Closing the back of a stepper motor, this cover holds the rear bearing true to a honed 35 mm stator bore, lets the leads out and takes four M3 tie screws; 50,000 a year are wanted. From the stator's rear face, with at most 11 mm of depth, the 26 × 8 mm bearing lies from 0 to 8 mm and must slide, a spring washer and shim behind it reach 9 mm and press with 65 N, the rotor ends 2 mm inside the bore, and the screws arrive 7.8 mm deep at 15.7 and 25 mm from the centre lines, pulling 1.2 kN each. Coil ends and their insulator fill an octagon from 18.4 to 26 mm off the axis and 4.9 mm deep, leads and lead posts one from 19 to 25 mm and 8 mm deep, a 0.25 mm insulating ring from 19.7 to 24.4 mm off the axis is glued to the floor behind them, a rubber grommet 13 mm wide needs an opening 8.8 mm high from the stator face, and M5 heads of 8.5 mm must pass the corners, 23.57 mm from both centre lines.

I cast this in A380 and turn it from the inside only; the rear face stays as cast, since nothing mates with it. One chucking cuts the stator face, a 34.99 mm spigot 1.2 mm high, the 26.01 mm bearing seat and a 12 mm hole through the floor, so seat and spigot share an axis.

The pocket ends 9 mm down, which leaves a 2 mm floor under the shim. The room for coils and posts is just as deep; with the insulating ring on its floor it clears the posts by 0.75 mm.

The die parts at the stator face. The lead notch opens to that face, so it needs no slide: 13 mm wide at its sill, flaring 3 degrees a side. The M3 threads run right through and engage over about 7.3 mm, 2.4 diameters, which suits aluminium. Scalloped corners, 19 mm from the centre lines, leave 4.57 mm for the M5 heads' 4.25 mm radius.

The model, in CadQuery:

```python
"""Rear cap. z = 0 is its outer face, and z rises to the stator's rear face at z = 11; the leads leave toward +x."""

import math
import cadquery as cq

SIDE = 56.4
BODY_L = 76
FRONT_L = 10.5
CORNER_R = 3
SCALLOP_AT = 19  # centre line to the flank of a scallop
SCALLOP_R = 4.5  # the head of an M5 socket screw passes along the scallop
BOSS_H = 1.6
SHAFT_HOLE_D = 12
EDGE = 0.3  # lead-in chamfer
TIE_AT = (15.7, 25)
TIE_D = 3
TIE_CLEAR_D = 3.4
SHEET = 0.5
STATOR_SHEETS = 109  # at the nominal thickness: the die gauges the strip and stacks to height
STACK_L = STATOR_SHEETS * SHEET
REAR_SEAT = FRONT_L + STACK_L
REAR_L = BODY_L - REAR_SEAT
POLES = 8
POLE_ANGLE = 360 / POLES
CORE_SHEETS = 23
CORE_L = CORE_SHEETS * SHEET
MAGNET_T = 2
MID_WASHER_T = 0.5
ROTOR_STACK_L = 2 * CORE_L + MAGNET_T
ROTOR_L = 2 * ROTOR_STACK_L + MID_WASHER_T
ROTOR_AT = FRONT_L + (STACK_L - ROTOR_L) / 2
SPACER_L = 2
BEARING_D = 26
BEARING_W = 8
REAR_BEARING_AT = ROTOR_AT + ROTOR_L + SPACER_L
WAVE_H = 0.7
SHIM_T = 0.3
SHIM_AT = REAR_BEARING_AT + BEARING_W + WAVE_H
STOCK = 0.4  # on the faces that are turned
OUTER_DRAFT = 1.5
INNER_DRAFT = 3
CAST_R = 1
ROOM_AT = 26.4  # axis to the wall of the room for the coil ends
REAR_FLOOR_T = 2
SPIGOT_D = 34.99  # h6: centres the cap in the stator's bore
SPIGOT_H = 1.2
BEARING_SEAT_D = 26.01  # H6: the outer rings slide
NOTCH_W, NOTCH_SILL = 13, 2.2  # lead exit
RIM_AT = 25.1


def tan(angle):
    return math.tan(math.radians(angle))


def tie_places(hand=1):
    """The four tie screws, seen along the shaft; hand=-1 from the other end."""
    x, y = TIE_AT[0], hand * TIE_AT[1]
    return [(x, y), (-y, x), (-x, -y), (y, -x)]


def body_outline():
    """The square with scalloped corners that stator and caps share."""
    return (
        cq.Sketch()
        .rect(SIDE, 2 * SCALLOP_AT)
        .rect(2 * SCALLOP_AT, SIDE)
        .clean()
        .vertices("not (>X or <X or >Y or <Y)")
        .fillet(SCALLOP_R)
        .reset()
        .vertices(">X or <X or >Y or <Y")
        .fillet(CORNER_R)
        .reset()
    )


def octagon(reach, radius):
    """An octagon with a flat behind each pole, reach from the axis."""
    return (
        cq.Sketch()
        .regularPolygon(reach / math.cos(math.pi / POLES), POLES, POLE_ANGLE / 2)
        .vertices()
        .fillet(radius)
        .reset()
    )


def turned(points):
    """The solid that an outline of (radius, z) sweeps about the axis."""
    return cq.Workplane("XZ").polyline(points).close().revolve(360, (0, 0, 0), (0, 1, 0))


def cap_hub(seat, floor):
    """The bearing hub as cast, standing on the floor of the room."""
    top, rim = seat + SPIGOT_H + STOCK, SPIGOT_D / 2 + STOCK
    return turned([(0, floor), (rim + (top - floor) * tan(INNER_DRAFT), floor), (rim, top), (0, top)])


def cap_room(seat, floor):
    """The ring-shaped room for the coil ends."""
    return (
        cq.Workplane("XY")
        .workplane(offset=seat + STOCK)
        .placeSketch(octagon(ROOM_AT, 2 * CAST_R))
        .extrude(floor - seat - STOCK, taper=INNER_DRAFT)
        .cut(cap_hub(seat, floor))
        .faces("<Z")
        .edges()
        .fillet(CAST_R)
    )


def cap_core(seat, shoulder):
    """The bearing pocket as cast."""
    top, rim = seat + SPIGOT_H + STOCK, BEARING_D / 2 - STOCK
    return (
        cq.Workplane("XY")
        .workplane(offset=top)
        .circle(rim)
        .extrude(shoulder + STOCK - top, taper=INNER_DRAFT)
        .faces("<Z")
        .edges()
        .fillet(CAST_R)
    )


def cap_seat_cuts(seat, shoulder):
    """What one chucking takes off: the face that meets the stator, the spigot, the bearing seat and the shaft hole."""
    top, spigot, bore, hole = seat + SPIGOT_H, SPIGOT_D / 2, BEARING_SEAT_D / 2, SHAFT_HOLE_D / 2
    return turned([(0, -2 * BOSS_H), (hole, -2 * BOSS_H), (hole, shoulder), (bore, shoulder), (bore, top - EDGE), (bore + EDGE, top),
                   (spigot - EDGE, top), (spigot, top - EDGE), (spigot, seat - EDGE), (spigot + 2, seat - EDGE), (spigot + 3, seat),
                   (SIDE, seat), (SIDE, top + 1), (0, top + 1)])


def lead_notch(top):
    """The lead exit, from its sill up to top."""
    flare = (top - NOTCH_SILL) * tan(INNER_DRAFT)
    return (
        cq.Workplane("YZ")
        .workplane(offset=RIM_AT - 1)
        .polyline([(-NOTCH_W / 2, NOTCH_SILL), (NOTCH_W / 2, NOTCH_SILL), (NOTCH_W / 2 + flare, top), (-NOTCH_W / 2 - flare, top)])
        .close()
        .extrude(SIDE / 2 - RIM_AT + 2)
        .edges("|X and <Z")
        .fillet(CAST_R)
    )


def rear_cap_skin():
    """Parted at the face that meets the stator."""
    return (
        cq.Workplane("XY")
        .workplane(offset=REAR_L + STOCK)
        .placeSketch(body_outline())
        .extrude(-REAR_L - STOCK, taper=OUTER_DRAFT)
        .faces("<Z")
        .edges()
        .fillet(CAST_R / 2)
    )


def rear_cap_casting():
    return (
        rear_cap_skin()
        .union(cap_hub(REAR_L, REAR_L))
        .cut(cap_room(REAR_L, REAR_FLOOR_T))
        .cut(cap_core(REAR_L, BODY_L - SHIM_AT - SHIM_T))
        .cut(lead_notch(REAR_L + STOCK))
    )


cap = (
    rear_cap_casting()
    .cut(cap_seat_cuts(REAR_L, BODY_L - SHIM_AT - SHIM_T))
    .copyWorkplane(cq.Workplane("XY", origin=(0, 0, REAR_L)))
    .pushPoints(tie_places(-1))
    .cskHole(TIE_D, TIE_CLEAR_D, 90)  # M3, through
)

result = cap
```
